- One fixed axle serves at each end of a garden cart; the wheels turn on it. 60,000 a year.
- All distances run outward from the middle, the same on both sides.
- Legs: 125.5 to 150.5 mm, with 16.2 mm holes. The axle is slid through and welded to their inboard faces only, so that the spacers seat.
- A spacer fills 150.5 to 168 mm.
- Wheel: two ball bearings, 16 mm bore, inner rings between 168 and 222 mm. They must slide on by hand.
- Outside the wheel: a 3 mm washer and a 4 mm split pin, with 0.5 to 2 mm of end play.
- Load on one wheel, at 209 mm: 976 N upward together with 800 N rearward.
- The ends may not stand out past the tyres, at 248 mm. Mud and rain reach everything.

Bending is worst at the weld on the leg's inboard face, as the bar has 0.2 mm of play in the outer hole and may get no support there. The two loads combine to 1,262 N at 83.5 mm, or 105 N m. On a 16 mm bar (402 mm³) that is 262 MPa, about three quarters of the yield of S355, which also welds to the legs without trouble.

Bright 16 mm bar needs no turning in the middle. The last 73 mm at each end is skimmed to 15.94 mm, so the bearings slide on. The skim starts at 162 mm, inboard of the inner bearing.

Split-pin holes of 4 mm are drilled at 228.2 mm, which leaves 1.2 mm of end play outside the washer. The bar is 470 mm long: 6.8 mm remains beyond each hole's centre, and the ends stay 13 mm inside the tyres.

Centre holes 2.5 mm deep support the bar in the lathe, and 1 mm chamfers lead the bearings on. The journals are masked when the welded axle is powder coated. That leaves them bare to mud and rain, and the bearings would rust to them, so each journal is coated over its whole length with water-resistant grease before the spacer and wheel go on. Outside the washer, rain washes the grease off in time, and it has to be renewed there.

The model, in CadQuery:

```python
"""Axle."""

from math import radians, tan
import cadquery as cq

TRACK = 418
AXLE_D = 16
AXLE_L = 470
JOURNAL_D = 15.94
JOURNAL_L = 73  # masked from the paint, and greased before the spacers and wheels go on
CENTRE_DEPTH = 2.5  # centre holes for turning the axle
SPLIT_D, END_PLAY = 4, 1.2  # hole for ISO 1234 split pins
WASHERS = {6: (6.4, 12, 1.6), 8: (8.4, 16, 1.6), 16: (17, 30, 3)}  # ISO 7089: bore, outside, thickness
HUB_OUT = 11
RACE_OUT = 2
AXLE_SPLIT = HUB_OUT + RACE_OUT + WASHERS[16][2] + END_PLAY + SPLIT_D / 2

axle = (
    cq.Workplane("XY")
    .circle(JOURNAL_D / 2)
    .extrude(AXLE_L / 2, both=True)
    .edges("%CIRCLE")
    .chamfer(1)
)
axle = axle.union(cq.Workplane("XY").circle(AXLE_D / 2).extrude(AXLE_L / 2 - JOURNAL_L, both=True))

split_holes = (
    cq.Workplane("XZ")
    .pushPoints([(0, s * (TRACK / 2 + AXLE_SPLIT)) for s in (-1, 1)])
    .circle(SPLIT_D / 2)
    .extrude(AXLE_D, both=True)
)
axle = axle.cut(split_holes)

for s in (-1, 1):
    centre = cq.Solid.makeCone(
        CENTRE_DEPTH * tan(radians(30)),
        0,
        CENTRE_DEPTH,
        pnt=cq.Vector(0, 0, s * AXLE_L / 2),
        dir=cq.Vector(0, 0, -s),
    )
    axle = axle.cut(cq.Workplane(obj=centre))

result = axle
```
